- First gear of a mower's wheel drive, on the motor's own shaft.
- Datum: the motor's mounting face. The shaft is 3.175 mm across, knurled, and ends 13 mm out; a boss on the motor takes the first 4.5 mm.
- Drives a nylon gear of 40 teeth, module 0.6, 20 degrees, profile shift -0.3, on a centre distance of 15.6 mm. That gear's teeth lie from 7.5 to 13 mm out.
- Turns at 5000 rpm in both directions, with up to 0.023 N m, for hours a day.
- Runs in a closed, greased case.
- Must never slip on the shaft.
- 60,000 a year.

The centre distance leaves room for 52 teeth of module 0.6, and the mate has 40, so this gear has 12. So few teeth would be undercut without a profile shift of about 0.3; I use +0.3, which also answers the mate's -0.3.

Load doesn't settle the material: 0.023 N m at a radius of 3.6 mm is only 6.4 N. The grip on the shaft does. Between bore and tooth root there is 1.5 mm of wall, and a plastic ring that thin would creep and let go. Brass keeps its press fit, runs well against nylon and cuts fast, so the blank is turned from bar and the teeth are hobbed.

The bore is 3.15 mm, 0.025 under the shaft, and the knurl bites as well. The pinion is 6.5 mm long, from 6.5 to 13 mm out. That covers the mate's whole face with 1 mm to spare on the motor's side, and still clears the boss.

CAD program (build123d, mm):

```python
"""Motor pinion. The motor's mounting face lies at z = 127, and its shaft points to +z."""

import math
from build123d import *

STAGES = [(1, 12, 44), (1, 12, 44), (0.8, 12, 44), (0.6, 12, 40)]  # (module, pinion, wheel), from the wheel to the motor: 164 to 1
SHIFT = 0.3  # profile shift of the pinions; the wheels have the opposite
BACKLASH = 0.15  # in modules
PLANE_A = (133.5, 140.5)
MOTOR_SHAFT = 3.175


def tan(degrees):
    return math.tan(math.radians(degrees))


def post(x, y, z0, z1, d, draft=0.0):
    """An upright round, d across at z0, that narrows toward z1 by the draft."""
    plane = Plane((x, y, z0), x_dir=(1, 0, 0), z_dir=(0, 0, z1 - z0))
    high = abs(z1 - z0)
    return Solid.make_cone(d / 2, d / 2 - high * tan(draft), high, plane) if draft else Solid.make_cylinder(d / 2, high, plane)


def gear_outline(module, teeth, shift, at):
    """Involute teeth of 20 degrees; one of them points at that angle."""
    pitch, involute = module * teeth / 2, lambda a: math.tan(a) - a
    base, tip, root = pitch * math.cos(math.radians(20)), pitch + module * (1 + shift), pitch - module * (1.25 - shift)
    thick = module * (math.pi / 2 + 2 * shift * tan(20) - BACKLASH / 2)
    half = lambda r: thick / (2 * pitch) + involute(math.radians(20)) - involute(math.acos(min(base / r, 1)))
    radii = [root + (tip - root) * k / 5 for k in range(6)]
    polar = lambda r, a: Vector(r * math.cos(a), r * math.sin(a))
    edges, step = [], 2 * math.pi / teeth
    for k in range(teeth):
        a = math.radians(at) + k * step
        rising, falling = [polar(r, a - half(r)) for r in radii], [polar(r, a + half(r)) for r in radii[::-1]]
        edges += [Edge.make_spline(rising), Edge.make_three_point_arc(rising[-1], polar(tip, a), falling[0]), Edge.make_spline(falling),
                  Edge.make_three_point_arc(falling[-1], polar(root, a + step / 2), polar(root, a + step - half(root)))]
    return Face(Wire(edges))


def pinion_teeth(stage, z0, z1):
    module, teeth, _ = STAGES[stage]
    return Solid.extrude(gear_outline(module, teeth, SHIFT, -90).moved(Pos(0, 0, z0)), (0, 0, z1 - z0))


with BuildPart() as pinion:
    add(pinion_teeth(3, PLANE_A[0], PLANE_A[1] - 0.5))
    add(post(0, 0, *PLANE_A, MOTOR_SHAFT - 0.025), mode=Mode.SUBTRACT)

result = pinion.part
```
